A servo motor drives a toothed belt inside a robot's elbow. Design the part that carries this motor on the belt case and lets the belt be tensioned.

Datum: the motor's nominal axis where it meets the case's flat rear face, with x pointing away from the driven pulley.

- Motor: 80 mm square, 3.1 kg, pilot 70 mm in diameter and 3 mm high, four M5 screws on a 90 mm circle at 45°.
- Case: an opening of 72 x 72 mm round the axis, which must stay covered, and M4 threads at x = ±30, y = ±46. Their screws have washers of 9 mm.
- A housing wall stands at x = -44.
- The pulley on the shaft measures 53 mm over its rim and goes in with the motor.

The belt pulls the shaft with up to 400 N, pretension included. The centre distance must adjust by 2 mm either way. We need 300 a year.

Belt tension is set by sliding the whole plate, so the four M4 screws pass through slots 4.5 mm wide whose end centres lie 4 mm apart along x. That gives the 2 mm either way.

The plate is 82 mm wide. Its edge at x = -41 leaves 3 mm to the housing wall, and the slack end of the travel uses up 2 mm of it. A plate of 84 mm would touch the wall there, and any error in the wall or the plate would then shorten the travel. At 82 mm the plate keeps 1 mm clear of the wall and still covers the opening by 3 mm at both ends of the travel. It is 104 mm high, which leaves metal outside the slots. At y = 46 the 9 mm washers clear the motor's side by 1.5 mm.

Tightened to 3 N m, each screw pulls about 3 / (0.2 x 0.004) = 3,750 N. With friction of 0.12 the four hold 1,800 N against the belt's 400 N.

Mild steel S235, 5 mm thick, gives the motor's M5 screws just over six turns of thread, so no nuts are needed in the belt case. The pilot hole is 70.3 mm, and the pulley passes through it. Outline, pilot hole and slots are laser cut; the threads are made in a jig.

The model, in OpenSCAD:

```openscad
// J4 motor plate.

$fn = 96;
eps = 0.01;

clearance_m4 = 4.5;

// servo motor, 80 flange
motor_pilot_d = 70;
motor_pcd = 90;
motor_screw = 5;

size = [82, 104];  // 1 clear of the housing wall at the slack end of the travel
sheet = 5;
corner_r = 4;
screws = [60, 92];
slot_travel = 4;

module panel(size, radius) {
    offset(r = radius)
        square([size[0] - 2 * radius, size[1] - 2 * radius], center = true);
}

module stadium(length, width) {
    hull()
        for (x = [-length / 2, length / 2])
            translate([x, 0]) circle(d = width);
}

module ring(pcd, count, start = 0) {
    for (k = [0 : count - 1])
        rotate(start + 360 * k / count)
            translate([pcd / 2, 0]) children();
}

module corners(width, height) {
    for (sx = [-1, 1], sy = [-1, 1])
        translate([sx * width / 2, sy * height / 2]) children();
}

difference() {
    linear_extrude(height = sheet) panel(size, corner_r);

    translate([0, 0, -eps]) linear_extrude(height = sheet + 2 * eps) {
        circle(d = motor_pilot_d + 0.3, $fn = 192);
        corners(screws[0], screws[1]) stadium(slot_travel, clearance_m4);
        ring(motor_pcd, 4, 45) circle(d = motor_screw);
    }
}
```
